A carriage runs along a steel beam and needs an end stop, but its drive belt lies along the beam's centreline just where the stop must stand. The belt has to pass.

Heights are from the beam's top face.

- Belt: 30 mm wide, its back 18.6 mm up. It must not rub.
- Buffer: 20 mm diameter, on an M6 stud. The carriage's striker is 72 mm wide and spans 22 to 45 mm; the buffer should meet it fully.
- Length available along the beam: 22 mm, between the buffer's seat and a belt anchor.
- As the buffer compresses, the carriage's cover passes over at 47 mm.
- The beam wall is 8 mm thick and may be tapped.
- Load: 1,100 N along the beam, if the motor keeps pushing after a slow approach.

One per machine, 200 machines a year.

The belt's path makes this a bridge: two legs beside the belt and a beam across. I mill it from 6061-T6 bar, 74 mm wide, 43 mm high and 20 mm long, which leaves 4 mm under the cover and 2 mm to the anchor.

The opening is 40 x 22 mm, so the belt has 5 mm at each side and 3.4 mm above. Its upper corners have 7.5 mm radii.

The buffer's M6 thread is 32 mm up. The buffer then spans 22 to 42 mm and lies wholly on the striker.

An M8 screw goes down each leg, 27 mm from the centreline, with its head sunk 16 mm. The load tries to tip the 20 mm long foot: 550 N x 32 mm over 10 mm adds about 1.8 kN to each screw. The leg beside its hole sees about 16 MPa. Both are modest.

The part in build123d (millimetres):

```python
"""Traverse stop."""

import itertools
from types import SimpleNamespace as Sizes
from build123d import *

RIGHT = (1, 0, 0)
BACK = (0, 1, 0)
UP = (0, 0, 1)


def both(half, about=0):
    return about - half, about + half


def grid(x, y, z):
    """All points with these coordinates; each is one number or several."""
    return list(itertools.product(*([v] if isinstance(v, (int, float)) else v for v in (x, y, z))))


def corners(u, v, r=0):
    """A rectangle, each corner with its radius."""
    return [(u[0], v[0], r), (u[1], v[0], r), (u[1], v[1], r), (u[0], v[1], r)]


CLEARANCE = {3: 3.2, 4: 4.5, 5: 5.5, 6: 6.6, 8: 9, 12: 13.5}
COUNTERBORE = {4: 8.2, 5: 9.5, 6: 11, 8: 14.5}
BELT_8M = Sizes(pitch=8, width=30, back=2.6, tooth=3.3, groove=5, teeth=24, pulley_d=59.8, idler_d=100, size="Large", anchor=(64, 56, 16),
                clamp_t=8, clamp_screw=6, clamp_x=(12, 52), clamp_y=21, jack=6, jack_y=8, jack_z=6.5, block_l=20, block_screw=8, block_y=20)
TRAVERSE_STOP = (20, 74, 43)
TRAVERSE_STOP_SINK = 16
TRAVERSE_BUFFER_Z = 32
TRAVERSE_STOP_SCREWS = grid(0, both(27), 0)


def belt_back(belt):
    """Height of a belt's back over the face that its anchors lie on."""
    return belt.anchor[2] + belt.back


def block(x, y, z, mode=Mode.ADD):
    with Locations((min(x), min(y), min(z))):
        Box(abs(x[1] - x[0]), abs(y[1] - y[0]), abs(z[1] - z[0]), align=Align.MIN, mode=mode)


def posts(points, way, d, length, mode=Mode.ADD):
    with Locations(*(Plane(point, z_dir=way) for point in points)):
        Cylinder(d / 2, length, align=(Align.CENTER, Align.CENTER, Align.MIN), mode=mode)


def holes(points, way, d, depth):
    posts(points, -Vector(way), d, depth, Mode.SUBTRACT)


def shifted(points, way, distance):
    return [tuple(Vector(point) + Vector(way) * distance) for point in points]


def screw_holes(points, way, size, thickness, sink=0):
    """Clearance holes through a piece that seats at points, with the heads toward way."""
    tops = shifted(points, way, thickness)
    holes(tops, way, CLEARANCE[size], thickness)
    if sink:
        holes(tops, way, COUNTERBORE[size], sink)


def outline(plane, points):
    """A polygon; a third number rounds that corner."""
    with BuildSketch(plane) as drawn:
        Polygon(*(point[:2] for point in points), align=None)
        for u, v, r in (point for point in points if len(point) > 2 and point[2]):
            fillet(drawn.vertices().sort_by_distance((u, v, 0))[0], r)
    return drawn.sketch


def prism(axis, points, span, mode=Mode.ADD):
    """An outline in the two other axes, extruded over span along axis."""
    plane, way = {"x": (Plane.YZ.offset(span[0]), RIGHT), "y": (Plane.XZ.offset(-span[0]), BACK), "z": (Plane.XY.offset(span[0]), UP)}[axis]
    extrude(outline(plane, points), span[1] - span[0], dir=way, mode=mode)


length, width, height = TRAVERSE_STOP
with BuildPart() as part:
    block(both(length / 2), both(width / 2), (0, height))
    prism("x", corners(both(BELT_8M.width / 2 + 5), both(belt_back(BELT_8M) + 3.4), 7.5), both(length / 2), Mode.SUBTRACT)
    screw_holes(TRAVERSE_STOP_SCREWS, UP, 8, height, TRAVERSE_STOP_SINK)
    holes([(length / 2, 0, TRAVERSE_BUFFER_Z)], RIGHT, 6, length)

result = part.part
```
